- One of three planet gears in a 7:1 servo gearbox. It meshes with the sun inside and the fixed ring outside.
- Sun: 18 teeth. Ring: 108 teeth. Both have straight teeth, module 0.5, 20 degrees. Centre distance to the sun: 15.75 mm.
- Each mesh needs 0.012 mm of backlash, half of it taken from this gear.
- It turns on a needle cage 6 x 10 x 13 around a hardened 6 mm pin. The needles run directly in this gear.
- Room along the pin: 15.2 mm, shared with two thrust washers 12 x 0.5.
- Peak load on the pin: 614 N, half from each mesh. Speed on the pin: 2,057 /min. Runs in oil.
- The shop cannot grind tooth flanks.
- 15,000 a year.

The centre distance fixes the teeth: 2 x 15.75 / 0.5 - 18 = 45. The width follows from the room, as 15.2 less two washers leaves 14.2. The gear is 14 wide, which keeps 0.2 of float and covers the 13 mm needles.

At the sun, 307 N over 14 mm presses the flanks to about 880 MPa. The bore is also a bearing race. Both call for a hard surface over a tough core, so the gear is turned from 16MnCr5 bar, hobbed and case-hardened.

The bore is ground afterwards, to 10.005 mm, which leaves 0.005 of play on the needles. The flanks cannot stay as hardened: a small gear commonly distorts by 0.01 to 0.03 mm, and with only 0.012 of backlash a mesh could bind. The shop cannot grind them, so they go out to a gear grinder, who finishes them true to the ground bore. The hob leaves 0.04 mm on each flank for this. A solid rim of 5.6 mm between bore and tooth roots helps the gear stay round. Chamfers of 0.3 mm break the tooth ends and the bore.

The model, in CadQuery:

```python
"""Planet."""

import math
import cadquery as cq


def polar(radius, angle):
    return radius * math.cos(math.radians(angle)), radius * math.sin(math.radians(angle))


MODULE, PRESSURE_ANGLE, BACKLASH = 0.5, 20, 0.012  # in each mesh: 2.6 arcmin at the output, and 3.7 with the needles' play
PLANET_TEETH = 45
PIN_D = 6
NEEDLE_D = 2
NEEDLE_PLAY = 0.005
PLANET_WIDTH = 14
PLANET_BORE = PIN_D + 2 * NEEDLE_D + NEEDLE_PLAY
PLANET_TIP_D = MODULE * (PLANET_TEETH + 2)
PLANET_ROOT_D = MODULE * (PLANET_TEETH - 2.5)


def tooth_flank(module, teeth, thinner, root_d, tip_d):
    """Three points of an involute flank, from root to tip: (radius, degrees from the tooth's middle)."""
    pitch = module * teeth / 2
    base = pitch * math.cos(math.radians(PRESSURE_ANGLE))

    def involute(radius):
        angle = math.acos(min(base / radius, 1))
        return math.tan(angle) - angle

    half = (math.pi * module / 2 - thinner) / (2 * pitch) + involute(pitch)
    foot = root_d / 2  # the base circle lies below the root
    return [(radius, math.degrees(half - involute(radius))) for radius in (foot, 0.55 * foot + 0.45 * tip_d / 2, tip_d / 2)]


def gear_outline(module, teeth, thinner, root_d, tip_d):
    """Involute teeth, the first on +X."""
    flank = tooth_flank(module, teeth, thinner, root_d, tip_d)
    step = 360 / teeth
    outline = cq.Workplane("XY").moveTo(*polar(flank[0][0], -flank[0][1]))
    for k in range(teeth):
        rising = [polar(r, k * step - a) for r, a in flank]
        falling = [polar(r, k * step + a) for r, a in flank[::-1]]
        if k:
            outline = outline.lineTo(*rising[0])
        outline = (
            outline.threePointArc(rising[1], rising[2])
            .lineTo(*falling[0])
            .threePointArc(falling[1], falling[2])
        )
    return outline.close()


blank = (
    cq.Workplane("XY")
    .circle(PLANET_TIP_D / 2 + 0.1)
    .extrude(PLANET_WIDTH)
    .edges("%CIRCLE")
    .chamfer(0.4)
    .faces(">Z")
    .workplane()
    .hole(PLANET_BORE)
    .edges("%CIRCLE")
    .edges(cq.selectors.RadiusNthSelector(0))
    .chamfer(0.3)
)

result = (
    gear_outline(MODULE, PLANET_TEETH, BACKLASH / 2, PLANET_ROOT_D, PLANET_TIP_D)
    .extrude(PLANET_WIDTH)
    .intersect(blank)
)
```
